Inside a robot joint, a steel brake star spins beside loose wires. Design the part that keeps them apart.

Measure from the joint's axis and from the housing's floor. The star's tips reach 45 mm radius, at 3.6 to 5.1 mm height, and turn at up to 3,030 rpm. The floor begins at 40.8 mm radius. The motor's three leads come out below it through an opening 28 mm wide, centred at 0°, and all wires there rise at 52 mm radius. The room's wall is at 54.5 mm.

Two hexagonal posts, 5.5 mm across flats and 15 mm high, stand at 50.5 mm radius, at +45° and −45°. A plate is later screwed onto them. The part should need no screws of its own and must not conduct. 300 a year.

There are 5 to 6 mm between star and wires, so the guard must be a thin curved wall. It stands at 46 to 47 mm radius: 1 mm off the star's tips and about 4 mm inside the rising wires. It sweeps 90°, from post to post, and is 14.9 mm high, so the plate on the 15 mm posts shuts it in with 0.1 mm of play.

A 1 mm foot runs inward to 41 mm radius. It rests on the floor on both sides of the opening and covers the leads where they pass under the star.

At each end a fork with a 6.7 mm eye goes round a post, open toward the room's wall. The forks take up only the upper half of the height. The part slides down over the posts and needs no screw.

Sintered PA12 insulates, and it makes the thin wall and the forks in one piece with no mould.

The model, in FreeCAD:

```python
"""Large lead guard. A wall between the brake star and the wires. Its forks go round two posts, and its foot covers the motor's leads."""

import math
import FreeCAD as App
import Part
from FreeCAD import Vector

EDGE = 0.3  # broken edge; every cut edge that a hand meets is broken so, or tumbled
POST_LOW = 15
GUARD_T, GUARD_GAP, GUARD_EYE, GUARD_HOLE = 1, 1, 9, 6.7


class Large:
    """Joint of axes 1 to 3. Z runs to the cap, X out of the side port; they cross at the origin."""
    stator_d, stator_rim = 85, 2.2
    star_tip = 45
    post_r, post_angles = 50.5, (45, 135, 225, 315)
    ledge_d = stator_d - 2 * stator_rim + 1


def polar(r, angle):
    return r * math.cos(math.radians(angle)), r * math.sin(math.radians(angle))


def post_spots(j, z):
    return [App.Placement(Vector(*polar(j.post_r, angle), z), App.Rotation(Vector(0, 0, 1), angle)) for angle in j.post_angles]


j = Large

wall, high, sweep = j.star_tip + GUARD_GAP, POST_LOW - 0.1, j.post_angles[0]
inner, outer = j.ledge_d / 2 + 0.2, wall + GUARD_T
section = [(inner, 0), (outer - EDGE, 0), (outer, EDGE), (outer, high), (wall, high), (wall, GUARD_T), (inner, GUARD_T)]
profile = Part.Face(Part.makePolygon([Vector(x, 0, z) for x, z in section + section[:1]]))
profile.rotate(Vector(0, 0, 0), Vector(0, 0, 1), -sweep)
guard = profile.revolve(Vector(0, 0, 0), Vector(0, 0, 1), 2 * sweep)

# a fork is an eye cut off past the post's centre, with X away from the joint's axis
eye_r, hole_r, end = GUARD_EYE / 2, GUARD_HOLE / 2, 1.5
eye_y, hole_y = math.sqrt(eye_r**2 - end**2), math.sqrt(hole_r**2 - end**2)
fork = Part.Face(Part.Wire([
    Part.Arc(Vector(end, eye_y, 0), Vector(-eye_r, 0, 0), Vector(end, -eye_y, 0)).toShape(),
    Part.LineSegment(Vector(end, -eye_y, 0), Vector(end, -hole_y, 0)).toShape(),
    Part.Arc(Vector(end, -hole_y, 0), Vector(-hole_r, 0, 0), Vector(end, hole_y, 0)).toShape(),
    Part.LineSegment(Vector(end, hole_y, 0), Vector(end, eye_y, 0)).toShape(),
])).extrude(Vector(0, 0, -high / 2))

for spot in post_spots(j, high)[::len(j.post_angles) - 1]:
    guard = guard.fuse(fork.transformed(spot.toMatrix())).removeSplitter()

result = guard
Part.show(result)
```
